A crossbar is clamped to two slanting square tubes to steady the post with the truck's navigation laser. Your part is the clamp's outer jaw. There are two per truck, so 80 a year.

Datum: the point where the tube's centre line crosses the crossbar's axis, seen from the side, z up. The tube is 60 mm wide, has 6 mm outer corner radii and leans 15° from vertical. Four M10 screws pass beside it into the inner jaw, at (48, 34), (−30, 34), (30, −34) and (−48, −34) mm.

Shocks on the post put up to 0.5 kN on each clamp, in any direction. The tube is painted and has a 4 mm wall, so spread the pressure. The jaw is visible from outside and must not have sharp corners.

The screws form a slanted pattern that follows the tube, so I let the outline follow it too. The jaw is a parallelogram 108 mm wide and 92 mm high, leaning 15°, with 6 mm corner radii. It bears on the tube over nearly its whole height, which spares paint and wall.

It is laser-cut from 12 mm aluminium 6061-T6. Tightened to 5 kN each, the two screws on one side press 14 mm beyond the tube's flat, which ends where its corner radius begins: 10,000 × 14 / (92 × 12² / 6) = 63 MPa, far below yield. At a friction of 0.15 on both jaws, 20 kN of clamping holds 6 kN against the 0.5 kN asked.

The holes are 11 mm, plain clearance, since the threads are in the inner jaw. Measured square to the tube, each screw passes it with under 3 mm of room, so the screws also keep the jaw from twisting. The flat plate fits either side of the truck.

The model, in FreeCAD:

```python
"""Clamp cap, drawn flat about the datum. In the point lists z is the height, as in the brief; it becomes the model's y, and the thickness runs along the model's z."""

import math
import FreeCAD as App
import Part
from FreeCAD import Vector

SIDES = (-1, 1)
CLEAR = {3: 3.4, 4: 4.5, 5: 5.5, 6: 6.6, 8: 9, 10: 11, 12: 13.5, 16: 17.5, 20: 21.5}
BRACE_TILT = 15
CLAMP_CAP_T = 12
CLAMP_SCREW = (39, 34)


def tan(degrees):
    return math.tan(math.radians(degrees))


def grid(xs, ys):
    return [(x, y) for x in xs for y in ys]


def both(*values):
    return [side * v for v in values for side in SIDES]


CLAMP_HOLES = [(y + z * tan(BRACE_TILT), z) for y, z in grid(both(CLAMP_SCREW[0]), both(CLAMP_SCREW[1]))]
hole = CLEAR[10]
thickness = CLAMP_CAP_T

outline = [Vector(y + z * tan(BRACE_TILT), z, 0) for y, z in ((-54, -46), (54, -46), (54, 46), (-54, 46))]
plate = Part.Face(Part.makePolygon(outline + outline[:1])).extrude(Vector(0, 0, thickness))
corners = [e for e in plate.Edges if abs(e.CenterOfMass.z - thickness / 2) < 1e-6]
plate = plate.makeFillet(6, corners)
plate = plate.cut([Part.makeCylinder(hole / 2, thickness + 2, Vector(x, y, -1)) for x, y in CLAMP_HOLES])

result = plate
Part.show(result)
```
